- Lines a pair of lens holes in rimless glasses, so that two metal pins can be pressed in and hold the lens against a bar on its front.
- Holes: 1.40 to 1.45 mm, 3.2 mm apart, chamfered to 1.6 mm. The lens is polycarbonate, which cracks if it is wedged all round.
- Display lens 2 mm thick, its back hollow with a radius of about 128 mm; prescription lenses up to 5 mm.
- Pins enter from the front and reach 3.3 mm behind it: 0.7 mm neck, five barbs of 0.78 mm, 0.6 mm between barbs.
- A pin is pulled forward with up to 10 N.
- The back faces the wearer's eye and gets wiped.
- An optician cuts it away when the lens is changed.
- 160,000 a year.

Nylon (PA6) is soft enough for barbs to bite and tough enough to hold them. Moulding both tubes on one strap fixes their pitch and gives the lens a broad bearing behind.

The tubes are 1.38 mm, so they slip into the smallest hole. Four ribs, 0.12 mm wide and 1.5 mm across, do the gripping: even in a 1.45 mm hole they are nominally 0.05 mm too large, and they crush locally. The 0.68 mm bore is 0.1 mm smaller than the barbs.

For thick lenses the tubes are moulded 6 mm long. The ribs stop 0.5 mm short of the end, which leaves a plain lead-in. Once in place the tubes are trimmed flush with the front, here to 2 mm.

The strap is 6 × 2 mm and 1.3 mm thick, which brings its back level with the pins' ends behind a 2 mm lens. Its back edges are rounded by 0.55 mm for the cloth and the eyelashes.

The part in FreeCAD (millimetres):

```python
"""Twin bushing. The strap's face on the back of the lens is at y = 0, and the front of the lens is toward -y."""

import FreeCAD as App
import Part
from FreeCAD import Vector

LENS_T = 2
PIN_PITCH = 3.2
TUBE_D, TUBE_BORE = 1.38, 0.68  # tube and pin together just fill the hole, which spares the lens
CRUSH_D, CRUSH_W, CRUSH_RIBS = 1.5, 0.12, 4  # only these ribs are tight in the hole
TUBE_L, TUBE_LEAD = 6, 0.5  # as moulded, for lenses to 5.5 thick; the tubes are trimmed flush
STRAP_L, STRAP_W, STRAP_T, STRAP_R = 6, 2, 1.3, 0.55
PAIR = [Vector(-PIN_PITCH / 2, 0, 0), Vector(PIN_PITCH / 2, 0, 0)]


def untrimmed_bushing():
    """The twin bushing as it is moulded, with long tubes whose plain ends lead it into the holes."""
    rib_l = TUBE_L - TUBE_LEAD
    rib = Part.makeBox(
        TUBE_BORE / 2, rib_l, CRUSH_W,
        Vector(CRUSH_D / 2 - TUBE_BORE / 4, -rib_l, -CRUSH_W / 2),
    ).common(Part.makeCylinder(CRUSH_D / 2, rib_l, Vector(0, 0, 0), Vector(0, -1, 0)))
    ribs = [
        rib.rotated(Vector(0, 0, 0), Vector(0, 1, 0), i * 360 / CRUSH_RIBS)
        for i in range(CRUSH_RIBS)
    ]

    r = STRAP_W / 2
    x = STRAP_L / 2 - r
    outline = Part.Wire([
        Part.LineSegment(Vector(-x, 0, -r), Vector(x, 0, -r)).toShape(),
        Part.Arc(Vector(x, 0, -r), Vector(x + r, 0, 0), Vector(x, 0, r)).toShape(),
        Part.LineSegment(Vector(x, 0, r), Vector(-x, 0, r)).toShape(),
        Part.Arc(Vector(-x, 0, r), Vector(-x - r, 0, 0), Vector(-x, 0, -r)).toShape(),
    ])
    strap = Part.Face(outline).extrude(Vector(0, STRAP_T, 0))
    strap = strap.makeFillet(STRAP_R, [e for e in strap.Edges if e.BoundBox.YMin > STRAP_T / 2])

    tube = Part.makeCylinder(TUBE_D / 2, TUBE_L, Vector(0, 0, 0), Vector(0, -1, 0))
    bore = Part.makeCylinder(
        TUBE_BORE / 2, TUBE_L + STRAP_T + 2, Vector(0, -TUBE_L - 1, 0), Vector(0, 1, 0)
    )
    bushing = strap.multiFuse([s.translated(p) for p in PAIR for s in [tube] + ribs])
    for p in PAIR:
        bushing = bushing.cut(bore.translated(p))
    return bushing.removeSplitter()


trimmings = Part.makeBox(
    STRAP_L, TUBE_L, STRAP_W, Vector(-STRAP_L / 2, -LENS_T - TUBE_L, -STRAP_W / 2)
)
result = untrimmed_bushing().cut(trimmings)
Part.show(result)
```
